A servo's flat lead leaves its case through a notch, which has to be closed against dust and water jets (IP56) while the lead is protected from bending at the edge. The case's outer end face is the datum.
- Notch: 3.2 mm wide, 5 mm high, through a 2.4 mm wall. It is open at one short side, where the flat face of the next case section closes it. At that end its long sides have 0.3 mm lead-ins at 45°, and the seam is bonded with silicone sealant.
- Inside, a circuit board stands 3.5 mm from the datum. Nothing may project past the closing face there.
- Lead: three round cores of Ø1.2 mm side by side at 1.25 mm pitch, along the notch's height, threaded through before soldering.
- It must stay in place when the lead is pulled.
- Outside, 6 mm is free.
- 1,500 pieces a year.

Rubber can seal the notch and grip the lead at once if it is squeezed. The neck is 3.5 × 5.3 mm, 0.15 mm oversize on every side, which compresses its walls by 13 to 19%. The way through it follows the three cores at their own diameter, joined by a 0.4 mm web, so the squeeze closes it on them. At the lead-ins the notch widens to 3.8 mm, more than the neck, so the seam's sealant has to close the two corners there.

Flanges 0.8 mm thick on both sides of the wall hold it against a pull. The outer one overlaps the notch by 0.6 mm all round, but for the lead-ins, where 0.3 mm is left on each side. The inner one is cut flush on the closing side, so the next case section can sit down, and it stays 0.3 mm clear of the board.

Outside, a sleeve tapers to 5 × 3.2 mm at 5 mm from the case, to spread the lead's bend.

It is moulded in NBR. The mould opens across the lead, because flanges and neck would lock it lengthways, and a side core forms the way through.

The model, in CadQuery:

```python
"""Grommet. The lead runs along z, outward; z = 0 is the case's outer face."""

import cadquery as cq

LENGTH = 30
ROOM_X0 = -12.6
GROMMET_W, GROMMET_H, GROMMET_FLANGE, GROMMET_FLANGE_T = 3.2, 5, 0.6, 0.8
GROMMET_OUT, GROMMET_FLARE = 5, 0.3
GROMMET_SQUEEZE = 0.15  # on each side of the neck, 13 and 19% of its walls: it seals the notch and grips the lead
CORE_D, CORE_PITCH, CORE_WEB = 1.2, 1.25, 0.4


def level(z):
    return cq.Workplane("XY", origin=(0, 0, z))


def rounded(width, height, radius):
    return cq.Sketch().rect(width, height).vertices().fillet(radius)


def lead(z):
    """The way of the three cores through the grommet."""
    cores = level(z).rarray(CORE_PITCH, 1, 3, 1).circle(CORE_D / 2).extrude(2 * GROMMET_OUT, both=True)
    web = level(z).rect(2 * CORE_PITCH, CORE_WEB).extrude(2 * GROMMET_OUT, both=True)
    return cores.union(web)


wall = LENGTH / 2 + ROOM_X0
flange = (
    level(0)
    .placeSketch(rounded(GROMMET_H + 2 * GROMMET_FLANGE, GROMMET_W + 2 * GROMMET_FLANGE, 0.5))
    .extrude(GROMMET_FLANGE_T)
)
sleeve = (
    level(GROMMET_FLANGE_T)
    .placeSketch(
        rounded(GROMMET_H + 2 * GROMMET_FLARE, GROMMET_W + 2 * GROMMET_FLARE + 0.2, 0.4),
        rounded(GROMMET_H, GROMMET_W, 0.4).moved(cq.Location((0, 0, GROMMET_OUT - GROMMET_FLANGE_T))),
    )
    .loft(ruled=True)
)
# neck and inner flange
neck = level(-wall).rect(GROMMET_H + 2 * GROMMET_SQUEEZE, GROMMET_W + 2 * GROMMET_SQUEEZE).extrude(wall)
inner_flange = (
    level(-wall)
    .center(-GROMMET_FLANGE / 2, 0)
    .rect(GROMMET_H + GROMMET_FLANGE, GROMMET_W + 2 * GROMMET_FLANGE)
    .extrude(-GROMMET_FLANGE_T)
)

result = flange.union(sleeve).union(neck).union(inner_flange).cut(lead(0))
```
